- One of four props that carry the halves of a folding table tennis table. It swings about 39° as its half is raised.
- Datum: the axis of the cross tube at its lower end. Distances run along the strut.
- Lower end: a moulded sleeve turns on the cross tube. Its neck ends at 24 mm, and a spigot made to suit the strut goes on to 52 mm. A 4 mm cross pin at 38 mm joins them.
- Upper end: M6 pivot bolt at 570 mm, parallel to the cross tube, through a steel bracket. The bracket's face is 2.8 mm to one side of the strut's centre line. A rail stands 15.3 mm from that face, and washer, strut and lock nut all fit between.
- At 520 mm: an M6 bolt, parallel to the pivot, holds a buffer.
- Load: 1.0 kN in compression.
- Indoors; 80,000 a year.

A prop under 1.0 kN could be very thin, but it must not buckle when knocked. Round S235 tube, 19 x 1.2 mm, has an Euler load of π² x 210,000 x 2670 / 570² = 17 kN.

The upper end decides the shape. Only 15.3 mm is free between bracket and rail, so a 19 mm tube cannot pass there. I press the last 24 mm flat, to 2.4 mm thick and 29 mm wide, with a 23 mm transition. The flat lies on the centre line and leaves room for the washer and nut. Its 6.3 mm pivot hole has 10 mm to the end, and the bolt bears on it with 1000 / (6 x 2.4) = 69 MPa.

The lower end stays round and is cut square, so that it sits on the sleeve's neck and passes compression on directly. The 4 mm pin only keeps it there. The buffer's 6.6 mm hole is in the round part, 13 mm short of the transition. The tube is powder coated.

CAD program (FreeCAD, mm):

```python
"""Strut. Along X from the cross tube, with its upper end pressed flat."""

import FreeCAD as App
import Part
from FreeCAD import Vector
from math import hypot, pi

TOP = 760
BOARD_T = 19
UNDER = TOP - BOARD_T
PIVOT_D = 6.3
M6_CLEAR = 6.6
BRACKET_DROP = 19
PIVOT_Z = UNDER - BRACKET_DROP
PIVOT_END = 10
CROSS_X, BEAM_Z = 256, 188
STRUT_D = 19
STRUT_WALL = 1.2
STRUT_FLAT = 24
STRUT_X = 456
BUFFER_BACK = 50
TEE_NECK = 24
TEE_PIN_AT, TEE_PIN_D = 38, 4
STRUT_L = hypot(STRUT_X - CROSS_X, PIVOT_Z - BEAM_Z)


def bore(x, d):
    return Part.makeCylinder(
        d / 2, 2 * STRUT_D, Vector(x, -STRUT_D, 0), Vector(0, 1, 0)
    )


def slot(x, length, width):
    r = width / 2
    h = length / 2 - r
    p1, p2 = Vector(x, -r, -h), Vector(x, -r, h)
    p3, p4 = Vector(x, r, h), Vector(x, r, -h)
    return Part.Wire([
        Part.LineSegment(p1, p2).toShape(),
        Part.Arc(p2, Vector(x, 0, length / 2), p3).toShape(),
        Part.LineSegment(p3, p4).toShape(),
        Part.Arc(p4, Vector(x, 0, -length / 2), p1).toShape(),
    ])


flat, end = pi * (STRUT_D - STRUT_WALL) / 2 + STRUT_WALL, STRUT_L + PIVOT_END
neck = end - STRUT_FLAT - 1.2 * STRUT_D


def body(inset):
    round_l, round_t = STRUT_D + 0.01 - 2 * inset, STRUT_D - 2 * inset
    sections = [
        slot(TEE_NECK, round_l, round_t),
        slot(neck, round_l, round_t),
        slot(end - STRUT_FLAT, flat - 2 * inset, 2 * STRUT_WALL - 2 * inset),
    ]
    return Part.makeLoft(sections, True, True)


pressed_end = Part.Face(slot(end - STRUT_FLAT, flat, 2 * STRUT_WALL)).extrude(
    Vector(STRUT_FLAT, 0, 0)
)
tee_pin = Part.makeCylinder(
    TEE_PIN_D / 2, 2 * STRUT_D, Vector(TEE_PIN_AT, 0, -STRUT_D)
)

strut = (
    body(0)
    .cut(body(STRUT_WALL - 0.01))
    .fuse(pressed_end)
    .cut(bore(STRUT_L, PIVOT_D))
    .cut(bore(STRUT_L - BUFFER_BACK, M6_CLEAR))
    .cut(tee_pin)
)

result = strut
Part.show(result)
```
